Motors leave the works with the key already in the output shaft, and a cap has to protect both against knocks and rust and keep the key from dropping out until the customer pulls it off by hand. From the motor's mounting face the shaft stands 40 mm forward at 19 mm diameter; the key is 6 mm wide and 32 mm long, centred 20 mm along, with its top 12 mm from the axis, and a spigot ring surrounds the first 3 mm. 12,000 a year are needed, each used once.

A soft moulded cap that grips by stretching needs no fastening and comes off with a pull. I take TPE, injection-moulded with a 1.4 mm wall.

Its inside follows the shaft and then rises over the key, so it can go on only one way round and keeps the key from leaving its slot. There is 0.9 mm above the key at the mouth, where the cap has to start easily. Toward the closed end the inside shrinks by 0.35 mm a side, so the last part grips the 19 mm shaft. The same taper lets the moulding leave its core.

The cap is 39.5 mm long. Its mouth ends level with the spigot, 3 mm from the mounting face, and the inside stops 0.9 mm beyond the shaft's end. The closed end is rounded, with a shallow dimple at its tip. The gate is in the dimple, which hides a stub of up to 0.4 mm; from there the melt drives the air ahead of it to the mouth, where the mould parts and can vent.

The part in FreeCAD (millimetres):

```python
"""Shaft cap. Mouth at z = 0."""

import math
import FreeCAD as App
import Part
from FreeCAD import Vector

END_D = 19
KEY_W = 6
KEY_DEPTH = 3.5
CAP_L = 39.5
CAP_WALL = 1.4
CAP_EDGE = 4


def cap_outline(z, grow):
    """The shaft end with its key, as the soft cap spans it."""
    r, crest = END_D / 2 + grow, KEY_W / 2 + 1 + grow
    centre = END_D / 2 + KEY_W - KEY_DEPTH + 0.9 + grow - crest
    slope = math.degrees(math.asin((r - crest) / centre))
    up = Vector(0, 0, 1)
    round_part = Part.makeCircle(r, Vector(0, 0, z), up, 180 - slope, 360 + slope)
    over_key = Part.makeCircle(crest, Vector(0, centre, z), up, slope, 180 - slope)
    right = Part.makeLine(round_part.Vertexes[1].Point, over_key.Vertexes[0].Point)
    left = Part.makeLine(over_key.Vertexes[1].Point, round_part.Vertexes[0].Point)
    return Part.Wire([round_part, right, over_key, left])


def rounded_loft(height, grow, top_grow, radius):
    """A solid from z = 0 up to height, with its top edge rounded."""
    body = Part.makeLoft([cap_outline(0, grow), cap_outline(height, top_grow)], True, True)
    top_edges = [e for e in body.Edges if e.CenterOfMass.z > height - 0.01]
    return body.makeFillet(radius, top_edges)


def cap_room():
    return rounded_loft(CAP_L - 1.6, 0, -0.35, CAP_EDGE - 1.4)


cap = rounded_loft(CAP_L, CAP_WALL, CAP_WALL - 0.35, CAP_EDGE)
cap = cap.cut(cap_room())
cap = cap.cut(Part.makeSphere(3, Vector(0, 0, CAP_L + 2.6)))  # the dimple at the tip

result = cap
Part.show(result)
```
